The cover closes an air motor, clamps its parts together and carries the valve seat of its speed governor. It is unscrewed whenever vanes are changed.

Distances are behind the motor stack's rear face, which is 49.6 mm across and to be pressed and sealed (O-ring 43 × 2). The aluminium housing has an M52 × 1 male thread from 12.8 to 3.5 mm ahead of it, and a shoulder 14.5 mm ahead that must not touch.

The governor spins inside: 39 mm body, weights swinging out to 41.5 mm as far as 20 mm back, then a 14 mm sleeve. The sleeve's 12.4 mm edge stands at 39.5 mm and must seal after moving 2 mm.

At the back, a 3 mm bracket leg with a 24.5 mm hole lies from 33.5 to 36.5 mm. An aluminium inlet clamps it: M24 × 1 female thread to 46 mm, then a 20 mm bore from 49.1 to 55.5 mm for your seal, 17.5 × 1.5. Supply is 6.2 bar. 500 a year.

Both mating threads are aluminium and get opened in service, so the cover is steel, which does not gall on them as aluminium would. Free-cutting 11SMnPb30 suits a part that is nearly all turning; nickel plating keeps rust off.

The shoulder that presses the motor and the governor's seat are cut in one chucking, so they stay parallel to each other. A 0.6 mm seam at the housing's shoulder makes sure that the motor is what gets clamped.

Inside, the room opens to 52 mm and then 47 mm, which sheds steel and gives the weights space. The wall goes down to about 1.75 mm, where 6.2 bar causes only 0.62 × 52 / 3.5 = 9 MPa.

The seat is the flat face round an 11.5 mm bore at 41.5 mm, with an 18 mm mouth for air to pass the sleeve. Around it a threaded spigot passes through the bracket and ends in a grooved nose for the seal. Six flats, 46 mm across, take a spanner.

The model, in build123d:

```python
"""Rear cover. Z is the distance behind the axis of the sander's spindle: the motor stack's rear face, the brief's zero, lies at Z = 142.5."""

from math import cos, dist, radians, sin
from build123d import *

PLAY = 0.04  # slip and running fits, taken off the shaft
EDGE = 0.4  # lead-in on shaft ends and bores
B6000 = (10, 26, 8, 15.1)
B6001 = (12, 28, 8, 17.1)
COVER_THREAD, INLET_THREAD = (52, 1), (24, 1)
RELIEF = 1.7  # length of a fine thread's run-out groove
CYLINDER_L = 54
COUPLING_L = 10
COVER_SEAM = 0.6
COVER_BORE, MOTOR_SEAL, MOTOR_SEAL_DEPTH = 41.6, (43, 2), 1.5
PINION_SEAT_S = 27
COUPLING_S = PINION_SEAT_S + 2 * B6001[2]
ROTOR_COUPLING_S = COUPLING_S + COUPLING_L + 1
FRONT_BEARING_S = ROTOR_COUPLING_S + COUPLING_L
CYLINDER_S = FRONT_BEARING_S + B6001[2] + 4
REAR_PLATE_S = CYLINDER_S + CYLINDER_L
REAR_BEARING_S = REAR_PLATE_S + 4
GOVERNOR_S = REAR_BEARING_S + B6000[2]
STACK_END_S = GOVERNOR_S + 0.5
GOVERNOR_LIFT = 2
SLEEVE_END = 40
BARREL_CURVE = [(0, 24), (30, 24.3), (46, 27), (62, 29.2), (85, 30.2), (111, 31), (121, 29.8), (128, 28)]
COVER_S = BARREL_CURVE[-1][0]
COVER_D, COVER_END_D, COVER_FLATS, COVER_TAPER_S, COVER_FLATS_S, COVER_END_S = 56, 50, 46, 155, 167, 176
COVER_ROOM_D, MOUTH_D, SEAT_BORE, SPIGOT_PLAIN, SPIGOT_THREAD_S, SPIGOT_END_S, SPIGOT_NOSE_D = 52, 18, 11.5, 2.5, 188, 196, 20
INLET_SEAL_S = 193.5
INLET_GROOVE_D = 17.6
INLET_GROOVE_W = 2
SEAT_S = GOVERNOR_S + SLEEVE_END + GOVERNOR_LIFT


def polar(r, angle, about=(0, 0)):
    return (about[0] + r * cos(radians(angle)), about[1] + r * sin(radians(angle)))


def contour(*rows, start=0.0, bore=False):
    """A turned outline as (radius, z), rising from start. A row is (diameter, z where it ends[, chamfer]); two diameters make a cone."""
    corners, z = [], start
    for d, end, *edge in rows:
        first, last = d if isinstance(d, tuple) else (d, d)
        size = edge[0] if edge else EDGE * (first == last)
        corners += [(first / 2, z, size), (last / 2, end, size)]
        z = end
    side, points = -1 if bore else 1, []
    for k, (r, z, size) in enumerate(corners):
        beside = k + 1 if k % 2 else k - 1
        step = side * (r - corners[beside][0]) if 0 <= beside < len(corners) else r
        size = min(size, step if step < 1.3 else 0.8 * step)
        if size > 0.05:
            points += [(r, z - size), (r - side * size, z)] if k % 2 else [(r - side * size, z), (r, z + size)]
        else:
            points.append((r, z))
    return [p for k, p in enumerate(points) if k == 0 or dist(p, points[k - 1]) > 1e-6]


def half_section(outside, inside=(), plane=Plane.XZ):
    """The section between two contours. A bore that stops short of an end is blind."""
    low, high = outside[0][1], outside[-1][1]
    inside = list(inside)
    if not inside or inside[0][1] > low + 1e-6:
        inside = [(0, low)] + ([(0, inside[0][1])] if inside and inside[0][0] else []) + inside
    if inside[-1][1] < high - 1e-6:
        inside += ([(0, inside[-1][1])] if inside[-1][0] else []) + [(0, high)]
    with BuildSketch(plane) as section:
        with BuildLine():
            Polyline(*outside, *reversed(inside), close=True)
        make_face()
    return section.sketch


def flats(across, angles, z):
    """What milling takes away to leave flats that face the given angles."""
    with BuildSketch(Plane.XY.offset(z)) as waste:
        for angle in angles:
            with Locations(Location(polar(across / 2 + across / 8, angle), angle)):
                Rectangle(across / 4, across * 0.7)
    return waste.sketch


def root_of(thread):
    """The diameter of the run-out groove behind a male thread."""
    return round(thread[0] - 1.5 * thread[1], 1)


COVER_START = COVER_S + COVER_SEAM
SPIGOT_RELIEF_S, GROOVE_S = COVER_END_S + SPIGOT_PLAIN, INLET_SEAL_S - INLET_GROOVE_W / 2
MOTOR_SEAL_D = MOTOR_SEAL[0] + 2 * MOTOR_SEAL[1]
COVER_OUTSIDE = contour((COVER_D, COVER_TAPER_S), ((COVER_D, COVER_END_D), COVER_FLATS_S), (COVER_END_D, COVER_END_S, 0.8), (INLET_THREAD[0], SPIGOT_RELIEF_S, 0),
                        (root_of(INLET_THREAD), SPIGOT_RELIEF_S + RELIEF, 0), (INLET_THREAD[0], SPIGOT_THREAD_S, 0.7), (SPIGOT_NOSE_D - 2 * PLAY, GROOVE_S, 0),
                        (INLET_GROOVE_D, GROOVE_S + INLET_GROOVE_W, 0), (SPIGOT_NOSE_D - 2 * PLAY, SPIGOT_END_S, 0.2), start=COVER_START)
COVER_INSIDE = contour((COVER_THREAD[0], STACK_END_S - RELIEF, 0), (COVER_THREAD[0] + 0.4, STACK_END_S, 0), (MOTOR_SEAL_D, STACK_END_S + MOTOR_SEAL_DEPTH, 0), (COVER_BORE, STACK_END_S + 4, 0),
                       (COVER_ROOM_D, COVER_TAPER_S + 1, 0), (COVER_ROOM_D - 5, COVER_FLATS_S - 2, 0), (COVER_BORE, COVER_FLATS_S, 0), (MOUTH_D, SEAT_S), (SEAT_BORE, SPIGOT_END_S, 0),
                       start=COVER_START, bore=True)

with BuildPart() as cover:
    revolve(half_section(COVER_OUTSIDE, COVER_INSIDE), Axis.Z)
    extrude(flats(COVER_FLATS, range(30, 360, 60), COVER_FLATS_S), COVER_END_S - COVER_FLATS_S, mode=Mode.SUBTRACT)

result = cover.part
```
